Each eye of a toy robot is a coloured ABS gear that turns at 46 rpm on a post, and a white face has to cover its middle and the post's end. Taking the gear's front face on its axis as datum, a rim 0.6 mm high encloses a seat 21.1 mm across, two 2.05 mm holes go through the 2.9 mm gear at 8.8 mm either side of the axis, the post ends 0.3 mm below the face, and a fixed 3 mm pin of the clear cover stands 1.7 mm above it. The face must not come off or turn on the gear; two in each toy make 200,000 a year.

The face is a plain white disc of moulded ABS. It is the same plastic as the gear, so one cement bonds both.

At 21 mm across it drops into the 21.1 mm seat with 0.05 mm all round for the cement. It is 1.3 mm thick. That stands clear of the 0.6 mm rim and leaves 0.4 mm to the cover's pin, which can then stop the eye from creeping forward without rubbing all the time. The front edge is rounded at 0.6 mm.

Cement alone would have to resist turning, so two 2 mm pegs on the back enter the gear's holes. They are 2.5 mm long, which keeps their tips 0.4 mm inside the gear's back, and the ends taper to find the holes. The back is otherwise flat and clears the post by 0.3 mm.

The model, in build123d:

```python
"""Eye disc."""

import math
from build123d import *

EYE_DISC_D = 21
EYE_DISC_T = 1.3
EYE_PEG_R = 8.8


def level(axis, height):
    return {"x": Plane.YZ.offset(height), "y": Plane.XZ.offset(-height), "z": Plane.XY.offset(height)}[axis]


def outline(corners, inset=0):
    """A closed wire through corners (u, v) or (u, v, radius), moved inward by inset."""
    points = [Vector(*c[:2]) for c in corners]
    hand = math.copysign(1, sum(a.cross(b).Z for a, b in zip(points, points[1:] + points[:1])))
    ends = []
    for k, corner in enumerate(corners):
        come, go = (points[k] - points[k - 1]).normalized(), (points[(k + 1) % len(points)] - points[k]).normalized()
        turn = math.atan2(come.cross(go).Z, come.dot(go))
        at = points[k] + Vector(-come.Y - go.Y, come.X + go.X) * (hand * inset / (1 + math.cos(turn)))
        if len(corner) > 2 and corner[2]:
            radius = max(corner[2] - inset * math.copysign(1, turn * hand), 0.2)
            reach = radius * math.tan(abs(turn) / 2)
            ends.append((at - come * reach, at + (go - come).normalized() * (radius / math.cos(turn / 2) - radius), at + go * reach))
        else:
            ends.append((at,))
    edges = []
    for here, after in zip(ends, ends[1:] + ends[:1]):
        if len(here) > 1:
            edges.append(Edge.make_three_point_arc(*here))
        edges.append(Edge.make_line(here[-1], after[0]))
    return Wire(edges)


def turned(axis, centre, profile):
    """A profile of corners (radius, height[, corner radius]) revolved about the axis through centre."""
    way = Vector(*(float(axis == a) for a in "xyz"))
    origin = level(axis, 0).from_local_coords(centre)
    out = level(axis, 0).x_dir * 0.6 + level(axis, 0).y_dir * 0.8
    return Solid.revolve(Face(Plane(origin, x_dir=out, z_dir=out.cross(way)) * outline(profile)), 360, Axis(origin, way))


with BuildPart() as disc:
    add(turned("z", (0, 0), [(0, 0), (EYE_DISC_D / 2, 0), (EYE_DISC_D / 2, EYE_DISC_T, 0.6), (0, EYE_DISC_T)]))
    add([turned("z", (s * EYE_PEG_R, 0), [(0, 0), (1, 0), (1, -2.2), (0.7, -2.5), (0, -2.5)]) for s in (1, -1)])

result = disc.part
```
